Inside the right cheek of a robot's forked forearm, a fixed ring has to carry the swinging wrist and hold a gear reducer. Distances run outward along the bend axis from the wrist centre. The wrist turns on a thin bearing, bore 88.9 mm, from 45.15 to 51.5, followed by a 1 mm shim; inward of 44.65 the wrist's own bore, which swings with it, is 84 mm wide. The cheek's inner face is at 58.5, in a recess 113 mm wide; eight M4 screws come through it on a 95 mm circle, with a 4 mm dowel on the same circle at 193°. The reducer's fixed gear ring, 70 mm across, lies from 56.5 to 64, a close fit in the cheek's 70 mm bore, and has twelve M3 screws on a 62 mm circle. Its 50.8 mm cup turns inside. A second bearing, 60 × 76 × 8 mm, sits from 42.5 to 50.5 and carries a bevel gear. Loads: 2.3 kN across the wrist bearing and 73 N m from the gear ring. Greased room. 1,500 a year.

Everything here is round and shares one axis, so I turn it from C45 tube and drill it in a jig. The steel gives the small threads strength in thin sections.

An 88.9 mm journal carries the wrist bearing, and a flange 103 mm wide and 6 mm thick bolts to the cheek. A recess 70 mm across and 2 mm deep takes the gear ring, so the ring itself centres the trunnion. The ring's screws go into a 5.5 mm web. At 73 N m each M3 sees 73 / 0.031 / 12 = 196 N. The 53 mm bore leaves just over 1 mm round the cup.

On the inner side, a bore of 76 mm holds the bevel gear's bearing. Its wall reaches inward as a nose 3 mm thick. The dowel hole has 0.02 mm of play, so the trunnion slides over a dowel pressed into the cheek.

The model, in CadQuery:

```python
"""Twist trunnion."""

import math
import cadquery as cq


def polar(r, angle):
    return r * math.cos(math.radians(angle)), r * math.sin(math.radians(angle))


SHIM_T = 1
DOWEL_PLAY = 0.02  # on the diameter: the hole that slides over a dowel, which is pressed into the other piece
CUP_OUTSIDE, CUP_WIDE, CUP_ROOM, CUP_CIRCLE, CUP_SCREW = 70, 7.5, 53, 62, 3
FORK_SEAT = 58.5
TRUNNION_D, TRUNNION_CIRCLE, TRUNNION_DOWEL = 103, 95, 193  # a steel trunnion inside each cheek carries the wrist and a circular spline
EAR_OUT = 51.5
EAR_BEARING_D = 88.9
CUP_TOP = 64
MITRE_BEARING = 42.5
TRUNNION_END, TWIST_WEB = EAR_OUT - 6, MITRE_BEARING + 8.5

r, flange, seat = EAR_BEARING_D / 2, EAR_OUT + SHIM_T, CUP_TOP - CUP_WIDE
rim, outside, room = TRUNNION_D / 2, CUP_OUTSIDE / 2, CUP_ROOM / 2
size = 0.4  # lead-in chamfer on the square outside corners

# A profile (r, z), given anticlockwise
profile = [
    (r - size, TRUNNION_END), (r, TRUNNION_END + size),
    (r, flange),
    (rim - size, flange), (rim, flange + size),
    (rim, FORK_SEAT - size), (rim - size, FORK_SEAT),
    (outside + size, FORK_SEAT), (outside, FORK_SEAT - size),
    (outside, seat),
    (room + size, seat), (room, seat - size),
    (room, TWIST_WEB + size), (room + size, TWIST_WEB),
    (35.4, TWIST_WEB),
    (35.4, MITRE_BEARING + 8),
    (38, MITRE_BEARING + 8),
    (38, MITRE_BEARING + size), (38 + size, MITRE_BEARING),
    (41 - size, MITRE_BEARING), (41, MITRE_BEARING + size),
    (41, TRUNNION_END),
]

result = (
    cq.Workplane("XZ")
    .polyline(profile)
    .close()
    .revolve(360, (0, 0, 0), (0, 1, 0))
    .copyWorkplane(cq.Workplane("XY", origin=(0, 0, FORK_SEAT)))
    .polarArray(CUP_CIRCLE / 2, 15, 360, 12)
    .hole(CUP_SCREW)
    .copyWorkplane(cq.Workplane("XY", origin=(0, 0, FORK_SEAT)))
    .polarArray(TRUNNION_CIRCLE / 2, 0, 360, 8)
    .hole(4)
    .copyWorkplane(cq.Workplane("XY", origin=(0, 0, FORK_SEAT)))
    .pushPoints([polar(TRUNNION_CIRCLE / 2, TRUNNION_DOWEL)])
    .hole(4 + DOWEL_PLAY)
)
```
